A nitrogen cylinder pulls a robot's arm back, and this part turns its gas pressure into pull on the rod. It runs in a smooth bore of 125 mm over a stroke of about 100 mm. The rod is 50 mm thick and ends in a shoulder, a 5 mm neck and 35 mm of M36 x 2 thread. Gas acts on the rod's side with 102 to 132 bar in work, and 170 bar at worst; the other side is open to the air. The charge must last between services. One cylinder goes into each of 200 robots a year.

Gas that leaks past this part is gone, and there are two ways past it: along the bore and along the rod's thread. The second I close by making the thread blind. Its hole ends 50 mm deep in a 70 mm piston, so 20 mm of solid metal remains.

For the bore there are two grooves for U-cup seals, one behind the other, with room for grease between them. A groove for a guide strip lies near each end. The body itself is 124.5 mm, so only seals and strips touch the bore.

At 170 bar the ring round the rod, 10,300 mm², gives 175 kN. Spread over 35 mm of thread at 36 mm diameter, that is 44 MPa of shear, which ductile iron bar carries. The piston is turned, with no coating.

Four 10 mm holes in the outer face take a pin spanner, to tighten it on the rod.

The part in OpenSCAD (millimetres):

```openscad
// Balancer piston.

$fn = 180;

LEAD_IN = 1;
EDGE = 0.5;
PITCH = 2;
PISTON_D = 125;
PISTON_SEAL = [110, PISTON_D, 8];
GUIDE_BAND = [120, PISTON_D, 10];
PISTON_SEALS_Z = [21, 41];
GUIDE_BANDS_Z = [5, 55];
PISTON_T = 70;
SPANNER_D = 5;
eps = 0.01;

BODY_D = PISTON_D - 0.5;  // only its seals and guide strips touch the bore
ROD_TAP = [36, 44];  // blind in the piston, so that no gas passes along the thread

// Diameter and depth of the hole under a thread.
function tap_drill(d, depth) = [d - PITCH, depth + 3 * PITCH];

function drill_point(d) = d / 2 / tan(59);

// A turned disc with a chamfer on each edge.
module turned(d, h, edge = EDGE) {
    r = d / 2;
    rotate_extrude()
        polygon([
            [0, 0], [r - edge, 0], [r, edge],
            [r, h - edge], [r - edge, h], [0, h]
        ]);
}

module groove(size, z) {
    translate([0, 0, z])
        rotate_extrude()
            translate([size[0] / 2, 0])
                square([(size[1] + 1 - size[0]) / 2, size[2]]);
}

// A bored seat with a lead-in, upward from its mouth.
module bore(d, depth) {
    r = d / 2;
    rotate_extrude()
        polygon([
            [0, -eps], [r + LEAD_IN + eps, -eps], [r, LEAD_IN],
            [r, depth], [0, depth]
        ]);
}

// A drilled hole with a pointed end, downward from its mouth.
module drill(d, depth) {
    r = d / 2;
    rotate_extrude()
        polygon([
            [0, -depth - drill_point(d)], [r, -depth],
            [r, eps], [0, eps]
        ]);
}

difference() {
    turned(BODY_D, PISTON_T);

    bore(ROD_TAP[0], ROD_TAP[1]);
    core = tap_drill(ROD_TAP[0], ROD_TAP[1]);
    translate([0, 0, -eps])
        cylinder(d = core[0], h = core[1] + eps);

    for (angle = [0:90:270])
        rotate([0, 0, angle])
            translate([42, 0, PISTON_T])
                drill(2 * SPANNER_D, 12);

    for (z = PISTON_SEALS_Z)
        groove(PISTON_SEAL, z);
    for (z = GUIDE_BANDS_Z)
        groove(GUIDE_BAND, z);
}
```
